Each side of a robot's spring balancer hangs on one pivot, fitted from outside once the balancer stands between its two lugs. From the lug's outer face, a 60 mm bore runs 89 mm inward; the balancer's bronze bush, 60 mm in the bore, lies from 92 to 122 mm, and its seat is closed at the end. The lug offers a flat pad of 132 mm for fastening. The load is 27 kN across the pivot, while the balancer swings slowly. The bush has no grease supply of its own, so grease must come through this part from an M10x1.5 nipple outside. The balancer should be free to float a little sideways. Quantity: 200 a year.

A headed pin can be pushed in from outside and screwed to the pad. I turn it from 42CrMo4 and grind the 59.94 mm shank, since the bush runs on it. It reaches 120 mm in, 2 mm short of the seat's end, which leaves the balancer its float.

The shank bears in the bush from 92 to 120 mm, and the middle of that length lies 17 mm beyond the lug, so the bending moment is 27 kN × 17 mm = 459 N m, or 22 MPa in a 60 mm section. The diameter therefore serves the bush's pressure more than the pin's strength.

The head is 126 mm across and 10 mm thick, with six M10 screws on a 96 mm circle. Grease enters at its centre. The 8.5 mm way is drilled from both ends, which keeps each hole short, and both mouths are tapped M10: one for the nipple, one for a plug. A 4 mm cross hole leads to a groove 4 mm wide at the middle of the bush.

The part in CadQuery (millimetres):

```python
"""Trunnion pin. z = 0 is the lug's outer face, and z runs outward: the shank lies at negative z."""

import cadquery as cq

END_FLOAT = 2
CAN_BOSS = 248
LUG_GAP = 251
LUG_L = 89
TRUNNION_D = 60
TRUNNION_HEAD = 126
BUSH_L = 30
SLIP = 0.06
CHAMFER = 0.8

LUG_SCREW_GRIP = 10
LUG_SCREW_CLEARANCE = 11
LUG_SCREW_R = 48

# Grease ways, tapped at their mouths for a plug or nipple. The two ways meet inside the pin.
PORT_TAP = 10
PORT_THREAD = 12
PORT_WAY = 8.5
CROSS_WAY = 4

PIN_START = CAN_BOSS - BUSH_L - LUG_GAP - LUG_L + END_FLOAT
PIN_GROOVE_Z = PIN_START + (BUSH_L - END_FLOAT) / 2
PIN_GROOVE_D = TRUNNION_D - 3

shank_r = (TRUNNION_D - SLIP) / 2
head_r = TRUNNION_HEAD / 2
floor_r = PIN_GROOVE_D / 2
low, high = PIN_GROOVE_Z - 2, PIN_GROOVE_Z + 2

profile = [
    (PORT_TAP / 2, PIN_START),
    (shank_r - CHAMFER, PIN_START),
    (shank_r, PIN_START + CHAMFER),
    (shank_r, low),
    (floor_r, low),
    (floor_r, high),
    (shank_r, high),
    (shank_r, 0),
    (head_r - CHAMFER, 0),
    (head_r, CHAMFER),
    (head_r, LUG_SCREW_GRIP - CHAMFER),
    (head_r - CHAMFER, LUG_SCREW_GRIP),
    (PORT_TAP / 2, LUG_SCREW_GRIP),
    (PORT_TAP / 2, LUG_SCREW_GRIP - PORT_THREAD),
    (PORT_WAY / 2, LUG_SCREW_GRIP - PORT_THREAD),
    (PORT_WAY / 2, PIN_START + PORT_THREAD),
    (PORT_TAP / 2, PIN_START + PORT_THREAD),
]

piece = (
    cq.Workplane("XZ")
    .polyline(profile)
    .close()
    .revolve(360, (0, 0), (0, 1))
    .faces(">Z")
    .workplane(origin=(0, 0, LUG_SCREW_GRIP))
    .polarArray(LUG_SCREW_R, 0, 360, 6)
    .hole(LUG_SCREW_CLEARANCE)
)

# the way from the bore out to the groove
cross_way = (
    cq.Workplane(cq.Plane(origin=(0, 0, PIN_GROOVE_Z), xDir=(0, 0, -1), normal=(0, 1, 0)))
    .circle(CROSS_WAY / 2)
    .extrude(TRUNNION_D / 2 + 0.5)
)

result = piece.cut(cross_way, clean=False)
```
